The head of a 160 mm talking robot turns on this piece, and the wires to the head pass through it. Torso and head are each two shells that close from front and back.

Heights are from the torso's round seat.

- Torso: round seat 18.8 mm across; under it a plate 1.3 mm thick with an 11.1 mm square hole, and free room down to -4.3 mm.
- Head: recess 18.9 mm across up to 5.2 mm, then a 14.2 mm bore. From 6.05 to 7.8 mm a room 16.5 mm across holds a friction ring of 14 mm bore and 1.5 mm cord. The head's seat ends at 7.8 mm.
- Two stops in the head, 9.2 to 11.8 mm from the axis and up to 9.9 mm high, have faces 3 mm behind it. They must limit the turn to 90 degrees each way.
- Stop load: 0.88 N m.
- Wires: six, the largest plug 6 x 2.5 mm.
- 50,000 a year.

The torso's shells can hold the neck without a screw if it has a shape they can close on: an 11 mm square key in the plate's hole, with a 15 x 13 mm foot below it. The head runs on a 14 mm journal under a flange 2 mm thick.

A lug on the front of that flange, 6 mm wide and reaching 11.6 mm, meets the stops at 90 degrees. It takes 0.88 N m / 10.4 mm = 85 N, and its root of 6 x 1.8 mm sees 8 MPa in shear.

The plug's diagonal is 6.5 mm, so an 8.2 mm bore passes it and leaves 1.4 mm of wall at the key's flats. Above the key the bore opens out, which keeps the journal's wall near 1.6 mm.

I mould it in ABS, parted along its axis, with a slide for the bore. That parting needs draft on the flange, so its faces are cones of 3 degrees.

A solid round collar in torso and head would be 4 to 5 mm thick, beside walls of 1.4 and 1.6 mm, so it would sink and might hold voids. I therefore run a groove round its rim, from 1.6 to 3.6 mm in height and down to 14 mm across. That leaves two rims 1.6 mm thick at their roots. The wall behind the groove is 1.7 mm, but for the lowest 0.6 mm, where the bore narrows and it grows to 2.8 mm. The groove's faces slope like the flange's, so the mould's two halves can form it.

The model, in build123d:

```python
"""Neck, built upright. The torso's round seat is at z = 84; the front is toward -y, and depth is measured that way from the axis."""

import math
from build123d import *

CORE_DRAFT = 0.7
NECK_R, NECK_Z = 9.3, (84, 89.2)
NECK_JOURNAL, NECK_FLANGE_R, NECK_FLANGE_Z, NECK_LUG_R, NECK_LUG_W = 7, 8.8, (91.9, 93.9), 11.6, 6
NECK_KEY, NECK_FOOT_Z, NECK_BORE, NECK_CONE = 11, (81.3, 82.6), 8.2, 3
NECK_GROOVE = (85.6, 87.6)  # round the collar's rim, down to the journal's radius, against sink
REAR = Rot(0, 0, 180)


def across(depth):
    """The sketch plane at that depth: its x and y are the piece's x and z."""
    return Plane.XZ.offset(depth)


def drafted(sketch, near, far, draft):
    """A sketch drawn out from depth near to far, widening by the draft."""
    face = across(near) * sketch.face()
    return Solid.extrude_taper(face, (0, near - far, 0), -draft) if draft else Solid.extrude(face, (0, near - far, 0))


def wedge(points, near, far, draft=CORE_DRAFT):
    with BuildSketch() as sketch:
        Polygon(*points, align=None)
    return drafted(sketch.sketch, near, far, draft)


def rib(x0, x1, z0, z1, near, far, draft=CORE_DRAFT):
    return wedge([(x0, z0), (x1, z0), (x1, z1), (x0, z1)], near, far, draft)


def turned(*profile):
    """A body of revolution about z, from (radius, z) points that start and end on the axis."""
    with BuildPart() as body:
        with BuildSketch(Plane.XZ):
            Polygon(*profile, align=None)
        revolve(axis=Axis.Z)
    return body.solid()


def rod(r, z0, z1):
    return Solid.make_cylinder(r, z1 - z0, Plane.XY.offset(z0))


def layer(z0, z1):
    """What lies between two heights at the neck's journal. Its faces are flat cones, for a mould that parts on the axis."""
    slope = math.tan(math.radians(NECK_CONE))
    inner, outer = NECK_JOURNAL * slope, (12 - NECK_JOURNAL) * slope
    return turned((0, z0 - inner), (12, z0 + outer), (12, z1 - outer), (0, z1 + inner))


def neck_bore():
    return turned((0, 79), (NECK_BORE / 2, 79), (NECK_BORE / 2 + 0.1, NECK_Z[0] + 1.8), (NECK_JOURNAL - 1.7, NECK_Z[0] + 2.2), (NECK_JOURNAL - 1.35, 110), (0, 110))


def keyed(wide, deep, z0, z1):
    return rib(-wide / 2, wide / 2, z0, z1, 0, deep / 2, -CORE_DRAFT).fuse(REAR * rib(-wide / 2, wide / 2, z0, z1, 0, deep / 2, -CORE_DRAFT))


low, high = NECK_FLANGE_Z
with BuildPart() as neck:
    add(rod(NECK_FLANGE_R, low - 1, high + 1))
    add(rib(-NECK_LUG_W / 2, NECK_LUG_W / 2, low, high, NECK_JOURNAL, NECK_LUG_R, -CORE_DRAFT))
    add(layer(low, high), mode=Mode.INTERSECT)
    add(rod(NECK_JOURNAL, NECK_GROOVE[0] - 0.5, low + 0.5))
    add([rod(NECK_R, 80, 90) & layer(*rim) for rim in ((NECK_Z[0], NECK_GROOVE[0]), (NECK_GROOVE[1], NECK_Z[1]))])  # the collar's two rims
    add([keyed(NECK_KEY, NECK_KEY, NECK_FOOT_Z[1] - 0.5, NECK_Z[0] + 0.5), keyed(NECK_KEY + 4, NECK_KEY + 2, *NECK_FOOT_Z)])  # square key and foot
    notch = rib(-1.6, 1.6, 80, NECK_FOOT_Z[1], 0, 9)
    add([neck_bore(), notch, REAR * notch], mode=Mode.SUBTRACT)  # ways for the wires

result = neck.part
```
